- Links the elbow servo of a gesturing robot arm to the forearm. The servo's case moves with the forearm.
- Datum: the servo's output axis (z); the forearm runs toward -y.
- Servo case: 32 mm wide in x, end face at y -38.5. Raised covers make it 35 mm thick in z. Four M2 threads, 4.5 mm deep, in the end face at x ±9, z ±15.
- Forearm: a tube 27 x 22 mm outside, 22 x 17 mm inside with 3.5 mm corners, its longer side along z. A 3.2 mm screw hole in one 27 mm face, 9 mm from its end.
- Torque: up to 1.5 N m about the output axis, when a visitor blocks the arm. No payload.
- The joint stays in view, so screw heads should not stand out.
- 40 a year.

Two different outlines meet here, a servo's end and a tube, so a plate with a peg joins them. Powder-printed PA12 makes both at once.

The plate is 34 x 44 mm and 6 mm thick. Four M2 x 8 screws go through 4 mm of it, so they bite 4 mm in the case, and their heads lie in 2 mm counterbores, flush with the surface. At 1.5 N m a pair of screws shares about 1,500/18 = 83 N, or 42 N each. Two low cheeks rise 5 mm beside the servo's covers with 0.3 mm of play and steady the case along its axis.

The peg is 21.6 x 16.6 mm and 18 mm long: 0.2 mm of play on each side in the tube, and enough length to take the bending without the screw. A 2.3 mm pilot across it holds one tapping screw. The outer edge is chamfered, since hands will touch it.

The model, in build123d:

```python
"""Elbow cradle."""

from functools import cache
from build123d import *

CLEAR = {2: 2.4, 2.5: 2.8, 2.9: 3.2, 3: 3.4, 4: 4.5, 5: 5.5, 8: 9}
GRIP = 3
M2_SINK = 4.4
TAPPING_PILOT = 2.3
SERVO_L = 50
SERVO_NOSE = 11.5
SERVO_TAIL = SERVO_L - SERVO_NOSE
SERVO_COVER = 17.5
SERVO_END_HOLES = [(x, z) for x in (-9, 9) for z in (-15, 15)]  # M2, in the tail
CASE_GRIP = 4
TUBE_W, TUBE_D, TUBE_R, TUBE_WALL = 27, 22, 6, 2.5
ELBOW_CRADLE, PEG_L, PEG_PLAY = (44, 34, 6), 18, 0.2
CUT = Mode.SUBTRACT


def facing(at, way):
    """A place at a point, with its z along the given way."""
    across = (0, 1, 0) if abs(way[0]) > 0.9 else (1, 0, 0)
    return Plane(at, across, way).location


def block(xs, ys, zs):
    """A box between two values on each axis."""
    low, high = Vector(min(xs), min(ys), min(zs)), Vector(max(xs), max(ys), max(zs))
    return Solid.make_box(*(high - low), Plane(low))


def rod(place, d, z0, z1):
    """A cylinder on the z axis of a place."""
    return Solid.make_cylinder(d / 2, abs(z1 - z0), Plane(place * Pos(0, 0, min(z0, z1))))


def bore(places, d, z0, z1):
    """Cuts a round hole on the z axis of each place, in the piece that is being built."""
    add([rod(place, d, z0, z1) for place in places], mode=CUT)


def sunk(places, d, sink, grip=GRIP, above=30):
    """Cuts a clearance hole under each screw's place, and a counterbore over it."""
    bore(places, CLEAR[d], -grip - 0.1, 0)
    bore(places, sink, 0, above)


REARWARD = (0, 1, 0)
TAIL_SCREWS = [facing((x, -SERVO_TAIL - CASE_GRIP, z), (0, -1, 0)) for x, z in SERVO_END_HOLES]


def peg(place):
    """The peg that an arm tube slips over, standing on a place; its screw goes in along the place's own y, which is the cradle's x."""
    with BuildPart() as stub:
        with BuildSketch():
            RectangleRounded(TUBE_W - 2 * (TUBE_WALL + PEG_PLAY), TUBE_D - 2 * (TUBE_WALL + PEG_PLAY), TUBE_R - TUBE_WALL)
        extrude(amount=PEG_L)
        chamfer(stub.edges().group_by(Axis.Z)[-1], 1)
        bore([facing((0, 0, PEG_L / 2), REARWARD)], TAPPING_PILOT, -TUBE_D, TUBE_D)
    return place * stub.part


@cache
def make_elbow_cradle():
    width, depth, thick = ELBOW_CRADLE
    with BuildPart() as cradle:
        with BuildSketch(Plane.XZ.offset(SERVO_TAIL + thick)):
            RectangleRounded(depth, width, 4)
        extrude(amount=-thick - 5)
        chamfer(cradle.edges().group_by(Axis.Y)[0], 1.5)
        add(block((-depth, depth), (-SERVO_TAIL, 0), (-SERVO_COVER - 0.3, SERVO_COVER + 0.3)), mode=CUT)
        add(peg(Plane((0, -SERVO_TAIL - thick, 0), (0, 0, 1), (0, -1, 0)).location))
        sunk(TAIL_SCREWS, 2, M2_SINK, CASE_GRIP)
    return cradle.part


result = make_elbow_cradle()
```
